The last gear of a small gearbox turns the wheel axle and also forms its inner end, where a slotted disc for counting is pushed on. Along the axle, from the gearbox's middle, another gear ends at 5.1 mm, and the housing has a thrust face at 8 mm and a 5.55 mm bore out to 9.4. The driver is a nylon pinion, 11 teeth of module 0.6 shifted by 0.35, 11 mm away; it reaches from 4.8 to 7.85 mm and is geared down 25:11. Torque leaves through a steel pin in the axle, 3 mm round up to 8 mm, then 1.8 mm square with corners on 2.3 mm, up to 15 mm. The disc fits a standard end, 5.4 mm across with flats 3.5 apart, reaching 17.9 mm, with a 1.5 mm hole in it. At worst it carries 0.11 N m, at no more than 200 rpm. Yearly need: 80,000, joined without glue.

Gear, journal and shaft end are one acetal moulding, which suits the nylon driver. The wheel has 25 teeth of module 0.6 from 5.25 to 7.85 mm, which uses the whole space with 0.15 mm of play on each side. Its teeth carry 110 / 7.5 = 15 N at worst. The 5.4 mm journal runs in the housing's bore with 0.15 mm of play.

The pin sits in a socket of the same form. The square takes the torque, and two crush ribs hold it tight where the bore comes out large. They are on the sides away from the flats, where the wall is thick. The pin's shoulder stops on the step at 8 mm, and the socket goes 0.3 mm past the pin's tip, so the depth of the press is always the same.

The 1.5 mm hole runs in from the shaft's end as far as the socket.

The model, in CadQuery:

```python
"""Output gear."""

import math
import cadquery as cq

LEAD_IN = 0.3
GRIP, PIN_GRIP = 0.02, 0.04  # interference on the plain faces of a press fit; on the output pin's round
CRUSH, CRUSH_R = 0.2, 0.2  # interference over its crush ribs, which still grip where the bore comes out 0.1 large, and their radius
BOX_T = 18.8
LAND_Z = 8
END_PLAY = 0.15  # at each thrust face
MODULE, COUNT, SHIFT, ADDENDUM, DEDENDUM = 0.6, 25, 0, 1.1, 1.25  # the last three in modules
PRESSURE_ANGLE, BACKLASH, ROOT_FILLET = 20, 0.04, 0.35  # the backlash comes off each tooth; the fillet is in modules
SECOND_TOP = 5.1
PIN_D, PIN_ROUND_L, PIN_L, PIN_EDGE = 3, 16, 30, 0.15  # output pin: its round carries the gear that ends at SECOND_TOP, and the wheel's bending
SQUARE, SQUARE_CORNERS = 1.8, 2.3  # its square ends carry the torque from this gear to the wheel's half of the axle
SOCKET_SPARE = 0.3  # beyond the pin's tips, so that its shoulders are the stops
SHAFT_D, SHAFT_FLATS, SHAFT_L, SHAFT_HOLE_D = 5.4, 3.5, 8.5, 1.5
SHAFT_END = BOX_T / 2 + SHAFT_L
THRUST_Z = LAND_Z - END_PLAY
SOCKET_END = PIN_L / 2 + SOCKET_SPARE


def polar(radius, degrees):
    return radius * math.cos(math.radians(degrees)), radius * math.sin(math.radians(degrees))


def rib_centre(shaft):
    """How far from the middle of a shaft of this size a crush rib has its centre."""
    return (shaft - CRUSH) / 2 + CRUSH_R


def base_radius():
    return MODULE * COUNT / 2 * math.cos(math.radians(PRESSURE_ANGLE))


def tooth_half_angle(radius):
    """Half the angle, in degrees, that an involute tooth fills at this radius."""
    alpha, phi = math.radians(PRESSURE_ANGLE), math.acos(min(1, base_radius() / radius))
    thickness = MODULE * (math.pi / 2 + 2 * SHIFT * math.tan(alpha)) - BACKLASH
    return math.degrees(thickness / (MODULE * COUNT) + math.tan(alpha) - alpha - math.tan(phi) + phi)


def gear_outline(z):
    """Involute spur teeth, the first of them on +x."""
    tip_r = MODULE * (COUNT / 2 + SHIFT + ADDENDUM)
    root_r = MODULE * (COUNT / 2 + SHIFT - DEDENDUM)
    foot_r = max(root_r, base_radius())
    middle_r = (foot_r + tip_r) / 2
    foot, middle, tip = [tooth_half_angle(r) for r in (foot_r, middle_r, tip_r)]

    # the root fillets run from the tooth's radial sides to the root circle
    fillet_r = ROOT_FILLET * MODULE
    side_r = math.sqrt((root_r + fillet_r) ** 2 - fillet_r**2)
    root = foot + math.degrees(math.asin(fillet_r / (root_r + fillet_r)))

    pitch = 360 / COUNT
    outline = cq.Workplane("XY", origin=(0, 0, z)).moveTo(*polar(side_r, -foot))
    for i in range(COUNT):
        a = i * pitch
        outline = (
            outline.lineTo(*polar(foot_r, a - foot))
            .threePointArc(polar(middle_r, a - middle), polar(tip_r, a - tip))
            .lineTo(*polar(tip_r, a + tip))
            .threePointArc(polar(middle_r, a + middle), polar(foot_r, a + foot))
            .lineTo(*polar(side_r, a + foot))
            .tangentArcPoint(polar(root_r, a + root), relative=False)
            .threePointArc(polar(root_r, a + pitch / 2), polar(root_r, a + pitch - root))
            .tangentArcPoint(polar(side_r, a + pitch - foot), relative=False)
        )
    return outline.close()


def shaft_end(thrust_z):
    """Journal and the TT gearmotor's two-flat end."""
    journal = (
        cq.Workplane("XY", origin=(0, 0, thrust_z))
        .circle(SHAFT_D / 2)
        .extrude(BOX_T / 2 + LEAD_IN - thrust_z)
    )
    r, y = SHAFT_D / 2, SHAFT_FLATS / 2
    x = math.sqrt(r**2 - y**2)
    flats = (
        cq.Workplane("XY", origin=(0, 0, thrust_z))
        .moveTo(-x, -y)
        .lineTo(x, -y)
        .threePointArc((r, 0), (x, y))
        .lineTo(-x, y)
        .threePointArc((-r, 0), (-x, -y))
        .close()
        .extrude(SHAFT_END - thrust_z)
        .faces(">Z")
        .edges()
        .chamfer(LEAD_IN)
    )
    return journal.union(flats)


def pin_socket(mouth, lead_in=LEAD_IN):
    """The room for an end of the output pin. The end enters before the round grips, and the pin's shoulder stops on the step between them."""
    step, radius = PIN_ROUND_L / 2, (PIN_D - PIN_GRIP) / 2
    length = SOCKET_END - step
    plane = cq.Workplane("XY", origin=(0, 0, step))
    square = (
        plane.rect(SQUARE - GRIP, SQUARE - GRIP)
        .extrude(length)
        .intersect(plane.circle(SQUARE_CORNERS / 2).extrude(length))
        # crush ribs, on the sides where the wall is thick
        .cut(plane.polarArray(rib_centre(SQUARE), 0, 360, 2).circle(CRUSH_R).extrude(length))
    )
    bore = (
        cq.Workplane("XZ")
        .polyline([(0, mouth), (radius + LEAD_IN, mouth), (radius, mouth + lead_in), (radius, step - PIN_EDGE), (PIN_D / 2 - PIN_EDGE, step), (0, step)])
        .close()
        .revolve(360, (0, 0, 0), (0, 1, 0))
    )
    # the hole in the shaft's end
    hole = cq.Workplane("XY", origin=(0, 0, SOCKET_END)).circle(SHAFT_HOLE_D / 2).extrude(SHAFT_END - SOCKET_END)
    return bore.union(square).union(hole)


bottom = SECOND_TOP + END_PLAY
gear = (
    gear_outline(bottom)
    .extrude(THRUST_Z - bottom)
    .union(shaft_end(THRUST_Z))
    .cut(pin_socket(bottom))
)

result = gear
```
